Inside a hollow motor shaft, a bellows coupling has to be joined to the shaft at the bottom of its 42 mm bore. The bellows ends in a stainless ring, 30 mm bore and 2.5 mm wide, whose rear face lies 7.5 mm ahead of the bore's floor. The floor can be cut to suit this part. It is 12 mm thick, and behind it a 9 mm way along the axis is the only access for a fastener or a tool. The joint passes 8 Nm in both directions at 3,600 rpm. The motor is pushed over the coupling blind, at any angle, and must come off again years later without a puller. Yearly need: 300.

A key or spline would have to be lined up blind, so the hub ends in a plain taper that seats at any angle. It measures 18 mm at the floor and narrows at 12° a side over 7 mm. An M5 bolt from behind pulls it in; its 8.5 mm head passes the 9 mm way. At 5.5 Nm the bolt pulls about 5.5 kN, which holds 15 Nm at a friction of 0.1. The angle is steep enough to let go by itself: tan 12° = 0.21, above the 0.1 to 0.15 of lightly oiled steel.

The hub's back stays 1 mm clear of the floor, so the taper seats first. The M5 thread runs right through. The front carries a 29.95 mm seat for the bellows ring, and 304 welds to it. Taper and thread are cut in one holding, so the bolt pulls straight.

The model, in CadQuery:

```python
"""Drive hub. z runs rearward along the shaft's axis; the bore's floor lies at z = 46."""

from math import radians, tan
import cadquery as cq

HUB_D = 38
DRIVE_HUB_AT = 38.5
DRIVE_HUB_BACK = 45
ROTOR_FLOOR = 46
CUFF_D = 30
CUFF_L = 2.5
CUFF_PLAY = 0.05
CUFF_SEAT_D = CUFF_D - CUFF_PLAY
TAPER_D, TAPER_ANGLE, TAPER_L = 18, 12, 7
TAPER = 2 * tan(radians(TAPER_ANGLE))
TAPER_TIP = ROTOR_FLOOR + TAPER_L
DRIVE_HUB_OUTSIDE = [
    (CUFF_SEAT_D - 0.6, DRIVE_HUB_AT - CUFF_L), (CUFF_SEAT_D, DRIVE_HUB_AT - CUFF_L + 0.3), (CUFF_SEAT_D, DRIVE_HUB_AT),
    (HUB_D - 0.6, DRIVE_HUB_AT), (HUB_D, DRIVE_HUB_AT + 0.3), (HUB_D, DRIVE_HUB_BACK - 1), (HUB_D - 2, DRIVE_HUB_BACK),
    (TAPER_D + TAPER * (ROTOR_FLOOR - DRIVE_HUB_BACK), DRIVE_HUB_BACK), (TAPER_D - TAPER * (TAPER_L - 0.5), TAPER_TIP - 0.5),
    (TAPER_D - TAPER * TAPER_L - 1, TAPER_TIP)]


def half_section(*outlines):
    """The face to revolve about z."""
    return cq.Workplane("XZ").polyline([(d / 2, z) for outline in outlines for d, z in outline]).close()


def core(outline):
    """Closes an outline along the axis."""
    return [(0, outline[-1][1]), (0, outline[0][1])]


hub = (
    half_section(DRIVE_HUB_OUTSIDE, core(DRIVE_HUB_OUTSIDE))
    .revolve(360, (0, 0, 0), (0, 1, 0))
    .faces(">Z").workplane(origin=(0, 0, TAPER_TIP))
    .hole(5)  # M5 for the draw bolt
)

result = hub
```
